This part carries damp air from a bathroom fan through an outside wall up to 200 mm thick, and at least 50 mm must show indoors. There it receives the crimped end of 4 in duct (101.6 mm), which may be pushed or pulled with 100 N. Outdoors it ends at a 0.6 mm steel plate with a 103.6 mm port. Measured from the axis and the plate's back, four tabs at top, bottom and sides touch a radius of 51.3 mm and have 3.6 mm holes for 3.1 mm rivets, 14 mm behind the plate. Notches beside the tabs reach a radius of 54.5 mm and must be covered on the front, where other metal begins 57.5 mm above the axis. Mesh lies 0.5 mm in front of the plate's face. Condensate that reaches the outdoor end must leave in front of the plate, nothing may burn, and 50,000 are needed a year.

A rolled tube of 0.5 mm galvanised steel suits a long, lightly loaded duct that mustn't burn. Its bore is 101.6 mm, and 279 mm behind the plate leaves 79 mm showing indoors through the thickest wall.

The blank's edges are hooked in a die, rolled together and pressed flat as a lock seam. The seam is grooved inward, so the outside stays smooth for the port and tabs. It costs 1.5 mm of bore locally, which the duct's crimps must take up. It sits 45 degrees from the top, between two tabs and clear of water lying at the bottom.

Once the pipe is through the port, its end is turned out into a lip 113 mm across. The lip covers the notches by 2 mm, brings condensate out in front of the plate, takes the pull of the duct, and is 0.5 mm thick to carry the mesh. Pushing loads the rivets instead. Their 3.3 mm holes are drilled after rolling, so that they stay round and meet the tabs.

The part in CadQuery (millimetres):

```python
"""Pipe. Has its origin on its axis, in the plane of the plate's back."""

from math import acos, cos, degrees, radians, sin
import cadquery as cq

T, PIPE_T = 0.6, 0.5  # stock sheets at the two ends of 26 gauge, which is 0.55 with its zinc
BEND_R = 0.6
BORE, PIPE_L = 101.6, 279.4  # takes the crimped end of a 4 in round duct
PIPE_R = BORE / 2 + PIPE_T
SEAM_AT, SEAM_W = 45, 5.5  # lock seam, pressed flat and grooved inward, between the top tab and the next
LIP_R, LIP_BEND_R = 56.5, 0.5  # the pipe's end is flanged onto the plate's face, over the notches of the tabs
SEAM_L = PIPE_L + T - LIP_BEND_R
PORT_D = 2 * (PIPE_R + LIP_BEND_R)  # the pipe passes through
TABS = 4
RIVET_X = 14
RIVET_HOLE = 3.3


def polar(r, angle, centre=(0, 0)):
    """Point at a radius and an angle from a centre."""
    return centre[0] + r * cos(radians(angle)), centre[1] + r * sin(radians(angle))


def arc(centre, r, start, end):
    """Middle and end points of an arc between two angles."""
    return polar(r, (start + end) / 2, centre), polar(r, end, centre)


def corner_angle(a, b, c):
    """Of a triangle, between its sides a and b."""
    return degrees(acos((a * a + b * b - c * c) / (2 * a * b)))


layer = [PIPE_R - n * PIPE_T for n in (1, 2, 3, 4)]  # inside radii of the seam's four layers, from the outside in
lap, hook = degrees(SEAM_W / PIPE_R), PIPE_T / 2
# The groove's shoulder lies close round the outer hook, so that the hooks cannot slide apart.
to_hook, to_shoulder, apart = layer[1] + PIPE_T / 2, layer[0] - BEND_R, 3 * hook + PIPE_T + BEND_R
rise, groove = corner_angle(to_hook, apart, to_shoulder), corner_angle(to_hook, to_shoulder, apart)

# Angles about the pipe's axis of the outer hook, the inner hook and the shoulder, and their centres
outer_at = 90 - SEAM_AT
inner_at, shoulder_at = outer_at - lap, outer_at + groove
axis = (0, 0)
outer_hook = polar(to_hook, outer_at)
inner_hook = polar(layer[2] + PIPE_T / 2, inner_at)
shoulder = polar(to_shoulder, shoulder_at)

end_plane = cq.Workplane("YZ", origin=(-PIPE_L, 0, 0))
outside = (
    end_plane.moveTo(*polar(PIPE_R, shoulder_at))
    .threePointArc(*arc(axis, PIPE_R, shoulder_at, outer_at + 360))
    .threePointArc(*arc(outer_hook, hook + PIPE_T, outer_at, outer_at + 180 - rise))
    .threePointArc(*arc(shoulder, BEND_R + PIPE_T, outer_at - rise, shoulder_at))
    .close()
    .extrude(SEAM_L)
)
inside = (
    end_plane.moveTo(*polar(layer[0], shoulder_at))
    .threePointArc(*arc(axis, layer[0], shoulder_at, inner_at + 360))
    .threePointArc(*arc(inner_hook, hook + PIPE_T, inner_at, inner_at - 180))
    .threePointArc(*arc(axis, layer[3], inner_at, outer_at))
    .threePointArc(*arc(outer_hook, 3 * hook + PIPE_T, outer_at + 180, outer_at + 180 - rise))
    .threePointArc(*arc(shoulder, BEND_R, outer_at - rise, shoulder_at))
    .close()
    .extrude(SEAM_L)
)
# Hollows of the two hooks, past the edges of the sheet
outer_hollow = (
    end_plane.moveTo(*polar(hook, outer_at, outer_hook))
    .threePointArc(*arc(outer_hook, hook, outer_at, outer_at + 180))
    .close()
    .extrude(SEAM_L)
)
inner_hollow = (
    end_plane.moveTo(*polar(hook, inner_at, inner_hook))
    .threePointArc(*arc(inner_hook, hook, inner_at, inner_at - 180))
    .close()
    .extrude(SEAM_L)
)
pipe = outside.cut(inside).cut(outer_hollow).cut(inner_hollow)

lip_x = SEAM_L - PIPE_L
lip_bend = (lip_x, PORT_D / 2)
lip = (
    cq.Workplane("XZ")
    .moveTo(lip_x, PIPE_R - PIPE_T)
    .threePointArc(*arc(lip_bend, LIP_BEND_R + PIPE_T, -90, 0))
    .lineTo(lip_x + LIP_BEND_R + PIPE_T, LIP_R)
    .lineTo(lip_x + LIP_BEND_R, LIP_R)
    .lineTo(lip_x + LIP_BEND_R, PORT_D / 2)
    .threePointArc(*arc(lip_bend, LIP_BEND_R, 0, -90))
    .close()
    .revolve(360 - groove, (0, 0, 0), (1, 0, 0))
    .rotate((0, 0, 0), (1, 0, 0), groove - SEAM_AT)
)
pipe = pipe.union(lip)

rivet = cq.Workplane("XY", origin=(-RIVET_X, 0, PIPE_R)).circle(RIVET_HOLE / 2).extrude(2 * T, both=True)
for i in range(TABS):
    pipe = pipe.cut(rivet.rotate((0, 0, 0), (1, 0, 0), 360 / TABS * i))

result = pipe
```
